This part carries the push of a thumb-driven link to the collar of a pipette's head, which then moves down and strips the tips. Distances run up from the handle's lower end, heights from its axis. It slides in a slot 8.4 mm wide, with its floor at height 7.35 and its closed end at 18 mm; the neck's outside is at height 11.25, and under its wall the slot widens to 6.2 mm each side of centre, from 3.9 to 19 mm, at heights 7.35 to 9.7. A steel ring, 15.9 mm in diameter, covers the first 2.3 mm. The link's 3.6 mm tongue turns on a 2 mm pin, at rest at 10.5 mm and height 9.4. The collar's flat end lies 0.5 mm below the handle and reaches out to 10.6 mm; it must be met after 2.6 mm of a 6.67 mm stroke, with up to 41 N. A return spring, 2 mm across, lies 5.1 mm to one side at height 8.5, between 4 and 15.8 mm. We need 5,000 a year.

It has to reach over the steel ring and still be held in its slot, so the piece is a stepped block 8 mm wide. The nose lies at heights 8.3 to 10.2, 0.4 mm clear of the ring, and starts 2.6 mm from the collar. Its section sees 41 / (1.9 × 8) = 2.7 MPa. The deeper heel begins at 10 mm, behind a short slope, so after the full stroke it still clears the ring.

Rails 1.7 mm wide on both sides run under the neck's wall and keep the slider from lifting out. The one on the spring's side is cut short at 15.8 mm, and its end is the spring's seat. The upper end of the body stops on the closed end of the slot.

A slot of 3.9 mm takes the tongue, and the pin presses into 1.96 mm holes beside it. Acetal slides on the shell without grease. The mould parts in the middle plane, with one slide for the slot.

CAD program (CadQuery, mm):

```python
"""Slider. Runs in the neck's slot, and meets the head's collar after an idle run.

The origin is on the axis of the link's pin, in the middle plane. X runs up the handle, Y outward from its axis; the return spring lies on the +Z side.
"""

import cadquery as cq

WALL = 1.8
PIN_TIGHT = 1.96
TIPS_X = -108.5
COLLAR_END = 108
SLIDE, IDLE = 6.67, 2.6  # the slider's full stroke, and its run before it meets the head
NECK = 11.25
BAND_D = 15.875
BAND_X = -0.2
BAND_L = 2.5
BAND_ROOM = BAND_X + BAND_L + 0.2
FOOT = (10.5, 9.4)
LINK_W = 8
FORK_GAP = 3.9
SLIDER_Y, SLIDER_END = 7.45, 18
RETURN_END = 15.8


def from_pin(pin, *points):
    return [(x - pin[0], y - pin[1]) for x, y in points]


def trough(x0, x1, y0):
    """A slot for a link's tongue, opening toward +Y."""
    return (
        cq.Workplane("ZX", origin=(0, y0, 0))
        .center(0, (x0 + x1) / 2)
        .rect(FORK_GAP, x1 - x0)
        .extrude(25, taper=-0.5)
    )


def slider_trough():
    return trough(-2.5, 5.3, -3)


nose, heel, over, half = TIPS_X + COLLAR_END + IDLE, BAND_ROOM + SLIDE + 0.8, BAND_D / 2 + 0.4, LINK_W / 2
outline = from_pin(
    FOOT,
    (nose, over),
    (heel - 1.4, over),
    (heel, SLIDER_Y),
    (SLIDER_END, SLIDER_Y),
    (SLIDER_END, NECK),
    (6.5, NECK),
    (6, 10.2),
    (nose, 10.2),
)
part = cq.Workplane("XY").polyline(outline).close().extrude(half, taper=0.5).mirror("XY", union=True)

for start, side in ((RETURN_END, 1), (FOOT[0] + 1.2, -1)):  # rails under the shells' wall; the return spring bears on the short one
    (x0, y0), (x1, y1) = from_pin(FOOT, (start, SLIDER_Y + 0.08), (SLIDER_END - 0.04, NECK - WALL))
    rail = (
        cq.Workplane("XY", origin=(0, 0, half * side))
        .moveTo(x0, y0)
        .rect(x1 - x0, y1 - y0, centered=False)
        .extrude(1.7 * side)
    )
    part = part.union(rail)

part = part.cut(slider_trough())
part = part.cut(cq.Workplane("XY").circle(PIN_TIGHT / 2).extrude(half, both=True))

result = part
```
